- Forms the front and both ends of a box-shaped keyboard shelf on an operator's console.
- Datum: the console's upright front face.
- Two flat plates close the shelf above and below. Each is 476 mm wide, reaches 264 mm out from the datum and has 4 mm corners. The gap between them is 146 mm.
- The shelf hangs from the console's face alone. Allow 300 N from someone leaning on its outer edge.
- Hands and sleeves touch it all day.
- Dry hall with grinding dust. 60 a year.

A person leaning on the shelf loads it like a short bracket, so its two ends have to work as deep webs.

A single strip of 2 mm DC01, 146 mm high, is laser-cut and folded twice into a U. One piece puts smooth bends at the front corners, where three plates would leave two welds to grind. The inside bend radius is 2 mm, so the outside is 4 mm and matches the plates' corners.

The open ends of the U meet the console's face and are welded to it. Leaning gives 300 N × 264 mm = 79 N·m. Two webs of 2 × 146 mm have a section modulus of 14,200 mm³, which makes 5.6 MPa. The strip is powder-coated with the console.

CAD program (OpenSCAD, mm):

```openscad
// Keyboard tray, drawn where it sits on the console: the console's upright front face is at y = -126, the tray reaches out toward -y, and z is up, from 737 to 883.

$fn = 96;
eps = 0.01;

console_w = 530;
console_t = 2;
console_front = [[-390, 0], [-390, 514], [-125, 610], [-125, 970], [-445, 1385]];
tray_z = [735, 885];
tray_y = -390;

console_half = console_w / 2 - console_t;
tray_half = console_half - 25;
tray_back = console_front[2][0] - console_t / 2;

// Area from front to back, with its two front corners rounded to radius r.
module outline(half, front, back, r) {
    hull() {
        for (x = [-half + r, half - r])
            translate([x, front + r]) circle(r);
        translate([-half, back - 1]) square([2 * half, 1]);
    }
}

// Sheet of thickness t folded into a U that is open at the back, with inside radius r.
module fold(half, front, back, t, z0, z1, r) {
    translate([0, 0, z0])
        linear_extrude(z1 - z0)
            difference() {
                outline(half, front, back, r + t);
                outline(half - t, front + t, back + eps, r);
            }
}

module keyboard_tray() {
    fold(tray_half, tray_y, tray_back, console_t,
         tray_z[0] + console_t, tray_z[1] - console_t, r = console_t);
}

keyboard_tray();
```
